Current leaves each fuse through a clip and goes on to the lug for the customer's cable. Design the piece that joins clip and lug: 60 A, three per plug, 4,500 a year.

It lies on a moulded deck. From the clip's screw, measured toward the cable:

- 0 mm: the clip, on the front face, held by an M5 screw from the front.
- 13.5 mm: an M5 screw from behind, which pulls the piece onto the deck.
- 23.5 mm: the centre of the lug, 13 mm square, tapped M5 underneath. The deck has a 10.5 mm hole here, so a screw's head and washer can pass.

Two moulded cheeks keep the lug from turning. They are 13.6 mm apart, run from 17.5 to 29.5 mm, and rise from the deck past the piece. The deck ends at −12.7 and 31.7 mm.

The lug is tinned aluminium, and its joint must stay tight when the cable warms up.

The lug's joint decides how this strap is held. Plastic creeps under a warm screw, so the lug's screw must clamp only metal. Its head passes through the deck's large hole and bears on the back of the strap, which has a plain 5.5 mm hole there.

The other two screws thread into the strap. Copper 5 mm thick gives M5 a full diameter of thread, and the blank is simply laser cut, drilled and tapped. Tin plating keeps bare copper off the aluminium lug.

For 26 mm at the clip end the strap is 18 mm wide. Then it steps down to a 13 mm tongue, because it has to pass between cheeks 13.6 mm apart. The step comes at 16 mm, 1.5 mm before the cheeks. The tongue is as wide as the lug and ends at 30.5 mm, so the whole lug is supported.

The smallest section is at the lug's hole: (13 − 5.5) × 5 = 37.5 mm². Even if all 60 A crossed it, that is 1.6 A/mm².

The model, in FreeCAD:

```python
"""Load strap. Its back lies on the deck at z = 0. The clip's screw is at x = 161, and the cable lies toward smaller x:
a place that the brief gives as d mm is at x = 161 - d. The second values in CLIP_XS and STRAP_SCREW_XS are for the fuse's other end."""

import FreeCAD as App
import Part
from FreeCAD import Vector

HEAVY = 5
M5 = 5
M5_CLEAR = 5.5
CLIP_XS = (161, 283)
STRAP_W = 18
STRAP_SCREW_XS = (147.5, 297.5)
LUG_X = 137.5
LUG = 13


def panel(x0, x1, y0, y1, radius):
    """A plate of thickness HEAVY on z = 0, with rounded corners."""
    box = Part.makeBox(x1 - x0, y1 - y0, HEAVY, Vector(x0, y0, 0))
    corners = [e for e in box.Edges if e.BoundBox.ZLength > HEAVY / 2]
    return box.makeFillet(radius, corners)


def discs(d, points):
    return [Part.makeCylinder(d / 2, HEAVY, Vector(x, y, 0)) for x, y in points]


strap = panel(LUG_X + 7.5, CLIP_XS[0] + 10, -STRAP_W / 2, STRAP_W / 2, 1.5)
strap = strap.fuse(panel(LUG_X - 7, CLIP_XS[0], -LUG / 2, LUG / 2, 1.5)).removeSplitter()
strap = strap.cut(discs(M5, [(CLIP_XS[0], 0), (STRAP_SCREW_XS[0], 0)]) + discs(M5_CLEAR, [(LUG_X, 0)]))

result = strap
Part.show(result)
```
